- Joins a robot arm's last drive to its tool flange, and houses a small circuit board, a socket and two buttons. z = 0 is the drive's output face.
- Drive: 65 mm across, ten M4 on a 38 mm circle from 18°, 3 mm dowel at 0°. Its hub, 20 mm across, stands 4 mm out of the face, and the arm's leads come through it. The wrist, 87 mm across, ends at z = -3.3, 0.3 mm back from the seam at z = -3, and has its zero mark at 0°.
- Tool flange: 62 mm spigot, rim 81 × 3.5 mm seated at z = 21, eight M3 on a 72 mm circle from 22.5°, 3 mm pin at 180°, O-ring of 1 mm cord.
- Board: 60 mm, on four M2.5 pillars on a 53 mm circle at 30°, 135°, 210° and 315°. Earth post: M3, 26.5 mm out at 240°.
- At z = 11: M10 × 0.75 socket at 90°, tightened from outside by its 11 mm hexagon; M12 × 1 buttons at 0° and 270°.
- 56 N m tilting, 42 N m twisting. Hands hold it. IP54.
- Yearly need: 1,000.

Everything here is round and lies on one axis, so the ring is turned from 6061-T6, then drilled and tapped along and across. It is polished, as hands hold it.

It is 87 mm across, like the wrist, and begins 0.3 mm back from the seam. A 65.06 mm pilot takes the drive. The web is 4.5 mm thick, and the M4 heads lie in the room above it. At 42 N m each screw carries 42 / 0.019 / 10 = 220 N.

The room is 62 mm across, so the board fits and the flange's spigot centres in the same bore. That leaves a wall of 12.5 mm, which the flange's M3 threads need, and the O-ring's groove lies inside their circle. Socket and buttons stand on flats sunk into the wall, with 6.5 and 9 mm of metal behind them for their threads. The socket's flat is 18 mm across, for a socket spanner.

CAD program (CadQuery, mm):

```python
"""Tool ring. Here z = 0 is the axis of the joint before the last, J5; the drive's output face, the brief's z = 0, is at z = 64."""

import math
import cadquery as cq

J6_SEAM = 61  # below J5
J6_FACE = 64  # output face, below J5
SEAM = 0.3  # each link stands back so far from a seam
LEAD_IN = 0.5
TICK_D, TICK_DEPTH, TICK_LENGTH = 2, 0.7, 6  # zero marks at the seams
J6_R = 43.5

COVER_M = 2.5
TOOL_RING_END, TOOL_RING_EDGE, TOOL_WEB, TOOL_ROOM_R = 88.5, 1.5, 4.5, 31
TOOL_PLATE_D = 81
TOOL_PLATE_T = 3.5
TOOL_PLATE_PCD = 72
TOOL_PLATE_THREAD = 7
TOOL_PIN = 3
TOOL_PIN_DEPTH = 5
TOOL_GROOVE = (1.4, 0.8)
FITTING_Z = 75
SOCKET = dict(m=10, sink=18, floor=37.5)  # tightened from outside, with a socket spanner
BUTTON = dict(m=12, sink=16, floor=40)  # tightened from inside, by a hexagon on its tail
FITTINGS = {"socket": (SOCKET, 90), "button_1": (BUTTON, 0), "button_2": (BUTTON, 270)}  # with their angles
CLEARANCE = {2: 2.4, 2.5: 2.9, 3: 3.4, 4: 4.5, 5: 5.5, 6: 6.6}
PITCH = {2: 0.4, 2.5: 0.45, 3: 0.5, 4: 0.7, 5: 0.8, 6: 1, 10: 0.75, 12: 1}
PLAY = 0.03
DOWEL_GRIP = 0.02

TOOL_BOARD = dict(pcd=53, m=COVER_M, screws=(30, 135, 210, 315))
SMALL = dict(m=3, link_m=4, link_n=10, out_d=65, out_pcd=38, web_hole=24, post_r=26.5)
J6 = dict(post=240)


def circle_of(d, count, start=0):
    """Points on a bolt circle."""
    turns = [math.radians(start + 360 * k / count) for k in range(count)]
    return [(d / 2 * math.cos(t), d / 2 * math.sin(t)) for t in turns]


def drills(points, d, z0, z1):
    """The holes of a pattern, as bodies to take away."""
    return cq.Workplane("XY", origin=(0, 0, z0)).pushPoints(points).circle(d / 2).extrude(z1 - z0)


TOOL_PLATE_Z = TOOL_RING_END - TOOL_PLATE_T
TOOL_PLATE_HOLES = circle_of(TOOL_PLATE_PCD, 8, 22.5)
TOOL_BOARD_HOLES = [circle_of(TOOL_BOARD["pcd"], 1, angle)[0] for angle in TOOL_BOARD["screws"]]
TOOL_PIN_HOLE, TOOL_GROOVE_Z = circle_of(TOOL_PLATE_PCD, 1, 180), TOOL_PLATE_Z - TOOL_GROOVE[1]
TOOL_PILOT = SMALL["out_d"] + 2 * PLAY
TOOL_RING_PROFILE = [
    (SMALL["web_hole"] / 2, J6_FACE),
    (TOOL_PILOT / 2, J6_FACE),
    (TOOL_PILOT / 2, J6_SEAM + SEAM + LEAD_IN),
    (TOOL_PILOT / 2 + LEAD_IN, J6_SEAM + SEAM),
    (J6_R - LEAD_IN, J6_SEAM + SEAM),
    (J6_R, J6_SEAM + SEAM + LEAD_IN),
    (J6_R, TOOL_RING_END - TOOL_RING_EDGE),
    (J6_R - TOOL_RING_EDGE, TOOL_RING_END),
    (TOOL_PLATE_D / 2 + 0.1, TOOL_RING_END),
    (TOOL_PLATE_D / 2 + 0.1, TOOL_PLATE_Z),
    (TOOL_ROOM_R + TOOL_GROOVE[0], TOOL_PLATE_Z),
    (TOOL_ROOM_R + TOOL_GROOVE[0], TOOL_GROOVE_Z),
    (TOOL_ROOM_R, TOOL_GROOVE_Z),
    (TOOL_ROOM_R, J6_FACE + TOOL_WEB),
    (SMALL["web_hole"] / 2, J6_FACE + TOOL_WEB),
]


def fitting_plane(angle, floor):
    x, y = circle_of(2, 1, angle)[0]
    return cq.Plane(origin=(x * floor, y * floor, FITTING_Z), xDir=(0, 0, 1), normal=(x, y, 0))


s = SMALL
link_holes = circle_of(s["out_pcd"], s["link_n"], 180 / s["link_n"])
dowel_hole = circle_of(s["out_pcd"], 1)
post_holes = circle_of(2 * s["post_r"], 1, J6["post"])

ring = cq.Workplane("XZ").polyline(TOOL_RING_PROFILE).close().revolve(360, (0, 0, 0), (0, 1, 0))

for holes, d in (
    (link_holes, CLEARANCE[s["link_m"]]),
    (dowel_hole, s["m"]),
    (post_holes, 3),
    (TOOL_BOARD_HOLES, TOOL_BOARD["m"]),
):
    ring = ring.cut(drills(holes, d, J6_FACE, J6_FACE + TOOL_WEB))

# Blind threads, each with its tap drill's run-out
thread_end = TOOL_PLATE_Z - TOOL_PLATE_THREAD
ring = ring.cut(drills(TOOL_PLATE_HOLES, 3, TOOL_PLATE_Z, thread_end))
ring = ring.cut(drills(TOOL_PLATE_HOLES, 3 - PITCH[3], thread_end, thread_end - 2 * PITCH[3]))
ring = ring.cut(drills(TOOL_PIN_HOLE, TOOL_PIN - DOWEL_GRIP, TOOL_PLATE_Z, TOOL_PLATE_Z - TOOL_PIN_DEPTH))

for fitting, angle in FITTINGS.values():
    floor = fitting_plane(angle, fitting["floor"])
    ring = ring.cut(cq.Workplane(floor).circle(fitting["sink"] / 2).extrude(10))
    ring = ring.cut(cq.Workplane(floor).circle(fitting["m"] / 2).extrude(-12))

# A zero mark that starts at the seam
tick = circle_of(2 * (J6_R + TICK_D / 2 - TICK_DEPTH), 1)
ring = ring.cut(drills(tick, TICK_D, J6_SEAM + SEAM - 1, J6_SEAM + SEAM + TICK_LENGTH))

result = ring
```
